Needed: 100,000 a year of the rotating ring of a sealed ball bearing. It carries a plain shaft and must grip it. Axial sizes run from the ball centres, positive to the front.

- Shaft: 20 mm h7, soft steel, no shoulder or key. It is fixed from the front with one small hand tool and holds 1.32 kN along its length.
- Balls: eight, 7.94 mm, on a 34 mm circle; 0.02 mm radial play in the bearing, half of it at this ring.
- Rubber lips, 28.5 mm across when free, rub at 6.5 mm on both sides with 0.25 mm of squeeze all round.
- Steel shields with a 28.93 mm bore are pressed on from each end and sit from 7.7 to 10.2 mm on both sides.
- A wall stands at -15 mm; the room ends at +25 mm.
- Radial load 6.6 kN; up to 5,300 rpm.

One outside diameter, 29 mm, serves the lips and the shields, so it is ground in one pass. The ring is 100Cr6, turned from tube. Only the raceway and lip tracks are hardened, so the threaded front end doesn't turn brittle.

- **Raceway:** 26.05 mm across with a 4.10 mm groove radius, 0.516 of the ball. The steel under it is 3 mm thick.
- **Length:** 31 mm, from -12.7 to +18.3 mm, clear of the wall.
- **Grip:** two M6 set screws, 120 degrees apart, push the shaft against the far side of the bore. At 4.5 N m each presses with about 3.75 kN, so three contacts at friction 0.15 hold 1.7 kN; this is to be tested. The fine 0.75 mm pitch gets six threads into the 4.5 mm wall.
- **Position:** the holes are centred at 13.6 mm, 0.4 mm clear of the front shield.
- **Ends:** 0.9 mm chamfers lead the lips and shields on.

The model, in OpenSCAD:

```openscad
// Inner ring.

$fn = 96;

BORE = 20;  // ISO 9628, UC204
LAND = 29;
INNER_LENGTH = 31;
INNER_BACK = 12.7;
INNER_FRONT = INNER_LENGTH - INNER_BACK;
LAND_CHAMFER = 0.9;
BORE_CHAMFER = 0.7;
BALL_D = 7.94;
BALL_CIRCLE = 34;
RADIAL_PLAY = 0.02;
INNER_RACE_R = 4.1;  // closer than the outer groove: ISO 76 and ISO 281 rate it up to 0.52 ball diameters
INNER_RACE = BALL_CIRCLE - BALL_D - RADIAL_PLAY / 2;
SCREW_D = 6;
SCREW_LENGTH = 6;
SCREW_Z = INNER_FRONT - 4.7;
SCREW_SPREAD = 120;
eps = 0.01;

// Turns the children's z axis outward from the z axis.
module radial(angle, radius, z) {
    rotate([0, 0, angle])
        translate([radius, 0, z])
            rotate([0, 90, 0])
                children();
}

module section() {
    difference() {
        polygon([
            [BORE / 2 + BORE_CHAMFER, -INNER_BACK],
            [LAND / 2 - LAND_CHAMFER, -INNER_BACK],
            [LAND / 2, -INNER_BACK + LAND_CHAMFER],
            [LAND / 2, INNER_FRONT - LAND_CHAMFER],
            [LAND / 2 - LAND_CHAMFER, INNER_FRONT],
            [BORE / 2 + BORE_CHAMFER, INNER_FRONT],
            [BORE / 2, INNER_FRONT - BORE_CHAMFER],
            [BORE / 2, -INNER_BACK + BORE_CHAMFER]
        ]);
        translate([INNER_RACE / 2 + INNER_RACE_R, 0])
            circle(r = INNER_RACE_R);
    }
}

module ring() {
    difference() {
        rotate_extrude()
            section();
        for (a = [0, -SCREW_SPREAD])
            radial(a, LAND / 2, SCREW_Z)
                translate([0, 0, -SCREW_LENGTH])
                    cylinder(d = SCREW_D, h = SCREW_LENGTH + eps);
    }
}

ring();
```
